- Fills the front of a machine base beside a row of cabinet doors, where no access is needed, and should look like one of them.
- Datum: outer face of the base's end wall, x toward the doors; z from the cabinet's floor.
- The first door starts at x 574; doors are spaced 8 mm apart.
- The doors are 1,000 mm high and start at z 3. Their faces stand 22 mm in front of the frame.
- Frame behind it: the end wall's edge, x 0 to 25; a post, x 540 to 600; the deck's edge above z 985.
- No load but knocks from trucks and feet. It is never removed.
- 40 a year.

To match the doors, the panel needs a flush face 22 mm in front of the frame. A shallow tray does this in one piece: its flanges are the spacers.

It is 3 mm DC01 sheet, 566 mm wide and 1,000 mm high, with four flanges that make it 22 mm deep. The width leaves the same 8 mm gap to the first door as between doors. The side flanges land on the end wall's edge and on the post, and the upper part lies in front of the deck's edge, so it can be welded there.

The flanges also stiffen the face against knocks, so no ribs are needed. They stop short of the corners, which lets each one be folded without a notch in the face.

There are no holes, as nothing is mounted on it. It is laser-cut, folded, welded in and painted with the base.

CAD program (FreeCAD, mm):

```python
"""Base front."""

import FreeCAD as App
import Part
from FreeCAD import Vector

SHEET = 3  # guards, doors and covers

BASE_X = (1990, 6160)
DOOR_X = 2560
DOOR_GAP = 8
DOOR_H = 1000
DOOR_DEEP = 22


def folded(width, depth, length, t=SHEET, inside=1.5):
    """Sheet bent to a U, its web on y = 0 and centred on x = 0, standing on z = 0; `inside` is the bend radius in thicknesses."""
    shape = Part.makeBox(width, depth, length, Vector(-width / 2, 0, 0))
    shape = shape.cut(Part.makeBox(width - 2 * t, depth - t, length, Vector(t - width / 2, t, 0)))
    # the upright edges inside the bends, then those outside
    for y, radius in ((t, inside * t), (0, inside * t + t)):
        edges = [
            e for e in shape.Edges
            if abs(e.CenterOfMass.y - y) < 1e-4
            and abs(e.CenterOfMass.z - length / 2) < 1e-4
            and abs(e.Length - length) < 1e-4
        ]
        shape = shape.makeFillet(radius, edges)
    return shape


def tray(width, height, depth, t=SHEET):
    """A panel with its face on y = 0, centred on x = 0 and standing on z = 0, and four flanges toward +y."""
    half, bend = width / 2, 2.5 * t
    sides = folded(width, depth, height - 2 * bend, t)
    sides.translate(Vector(0, 0, bend))
    ends = folded(height, depth, width - 2 * bend, t)
    ends.Placement = App.Placement(Vector(bend - half, 0, height / 2), App.Rotation(Vector(0, 1, 0), 90))
    return sides.fuse(ends).removeSplitter()


FRONT_W = DOOR_X - DOOR_GAP / 2 - BASE_X[0]

front = tray(FRONT_W, DOOR_H, DOOR_DEEP)

result = front
Part.show(result)
```
